Design the cross axle for the two lift wheels of a hand-turned trolley. All positions are measured from the machine's middle, and are the same on both sides.

- Eccentric cams with 20 mm bores sit on it from 320.3 to 354.3 mm. Each has a cross hole for a 4 mm spring pin at 328.3 mm, in the direction of the load.
- Brackets support the cams from 338.7 to 345 mm.
- Wheels with their own ball bearings, bore 20 mm, have hubs from 354.5 to 418.5 mm. They must come off for service.
- Each wheel carries 1,500 N. The axle also passes 14 N m from one cam to the other.
- Nothing may stand out past 450 mm.
- Wet floors; 40 a year.

Wheel and cam bores fix the diameter at 20 mm, so the question is whether that is strong enough. The wheel's middle lies 44.7 mm outside the bracket's middle, which gives 67 N m. The worst section is at the cross hole, where a 4 mm slot of metal is missing in the load's direction: 67,000 / 510 = 131 MPa. C45 carries that with room for a twofold jolt; I don't rely on the cam's help. The 14 N m add only about 9 MPa of shear on the full section.

The axle is a plain bright bar, faced, grooved and ground to 19.9 mm, then zinc-plated. The 0.1 mm under the bores takes the zinc and lets cams and wheels slide on from the ends.

Grooves of 19 mm diameter and 1.3 mm width start at 418.8 mm, for standard circlips. A 3 mm land stays outside each. The axle ends at 423.1 mm, so it is 846.2 mm long. No shoulders are needed, because the cams locate the wheels.

The model, in OpenSCAD:

```openscad
/* Side axle. */

$fn = 96;
eps = 0.01;

SIDES = [-1, 1];  // near, far
JOURNAL_D = 19.9;  // DIN 471 20 x 1.2
CIRCLIP_GROOVE = 19;
CIRCLIP_T = 1.2;
SIDE_WHEEL_HUB = 64;
BRACKET_Y = 345;
CAM_COLLAR = [52, 9];
CAM_AT = BRACKET_Y + 0.3;  // the collar's inner face
CAM_PIN = 17;  // the cross pin inside it

SIDE_WHEEL_AT = CAM_AT + CAM_COLLAR[1] + 0.2;
SIDE_GROOVE_AT = SIDE_WHEEL_AT + SIDE_WHEEL_HUB + 0.3;
groove_width = CIRCLIP_T + 0.1;
end = SIDE_GROOVE_AT + groove_width + 3;
edge = 0.8;

// For a 4 mm spring pin, ISO 8752.
module cross_hole(z) {
    translate([0, 0, z])
        rotate([90, 0, 0])
            cylinder(d = 4, h = JOURNAL_D + 2 * eps, center = true);
}

// Half section (r, z) of the axle; its ends are chamfered.
module section() {
    r = JOURNAL_D / 2;
    difference() {
        polygon([
            [0, -end], [r - edge, -end], [r, -end + edge],
            [r, end - edge], [r - edge, end], [0, end]
        ]);
        for (s = SIDES)
            translate([CIRCLIP_GROOVE / 2, s * (SIDE_GROOVE_AT + groove_width / 2) - groove_width / 2])
                square([r, groove_width]);
    }
}

difference() {
    rotate_extrude() section();
    for (s = SIDES) cross_hole(s * (CAM_AT - CAM_PIN));
}
```
